The lower half of our pipette carries eight tips and must come off the handle by hand. It must also swivel to any angle without loosening. We need the nut that holds it on.

Zero is the lower end face of the handle's frame.

- Above zero the frame has an M18 × 1 outside thread, 8.4 mm long, up to a 21 mm shoulder that the nut must not touch.
- Below zero lies the neck tube's flange, 16.4 mm across. It is to be clamped on its underside, on a flat land 3.0 mm down, from 11 to 13.8 mm across. The tube below is 11 mm.
- The neck's housing begins 5.2 mm down.
- An ejector ring with a 22.2 mm bore slides outside and leaves at most 6 mm of height open to the fingers.

An end tip may be pushed up with 50 N, 31.5 mm off the axis. The nut is wiped with ethanol and autoclaved, slackened, at 121 °C. Plan for 10,000 a year.

Finger-tight clamping, and a flange that slips before the nut turns, decide the inside. The nut's flat floor touches only the land, at 13.8 mm or less, while the thread grips at 18 mm. Friction from the swivelling flange therefore has the shorter lever.

It is injection moulded in glass-filled PP, which bears steam and ethanol. The thread is formed on a core that unscrews. It is 8.6 mm deep and engages 8.1 mm, and the nut's rim stays 0.3 mm short of the frame's shoulder.

The 50 N load tips the flange about its edge and pulls the floor down on the far side: 50 × (31.5 − 8.2) / (8.2 + 6.9) = 77 N. The floor is 2.1 mm thick. If a quarter of its ring, 13 mm, carries this over a 1.4 mm lever, the stress is about 11 MPa.

Outside are 24 flats, 21.5 mm across at the top, whose edges help the fingers. Even the corners clear the ejector ring by 0.25 mm. The sides taper 0.7° to leave the mould.

CAD program (CadQuery, mm):

```python
"""Coupling nut.

Stations count down the pipette in mm; the brief's zero, the frame's lower end face, is station 108.5.
The solid's z = 0 is the nut's upper rim, 8.1 mm above the brief's zero, and z points down toward the tips.
"""

import math

import cadquery as cq

DRAFT = 0.7
PLAY = 0.2
COUPLING_TOP, COUPLING_END, COUPLING_D, FACETS = 100.4, 113.6, 21.5, 24
FRAME_END = 108.5
COUPLING_THREAD = 18
TUBE_D = 11
TUBE_FLANGE = (16.4, 2.7)
SWIVEL_SEAT = FRAME_END + TUBE_FLANGE[1] + 0.3


def bore(diameter, end):
    """A round bore from the open end of the nut up to a station."""
    return cq.Workplane("XY").circle(diameter / 2).extrude(end - COUPLING_TOP)


floor, room = SWIVEL_SEAT, TUBE_FLANGE[0] + PLAY
nut = (
    cq.Workplane("XY")
    .polygon(FACETS, COUPLING_D / math.cos(math.pi / FACETS))
    .extrude(COUPLING_END - COUPLING_TOP, taper=DRAFT)
    .cut(bore(COUPLING_THREAD, FRAME_END + 0.5))
    .cut(bore(room, floor))
    .cut(bore(TUBE_D + PLAY, COUPLING_END))
)

result = nut
```
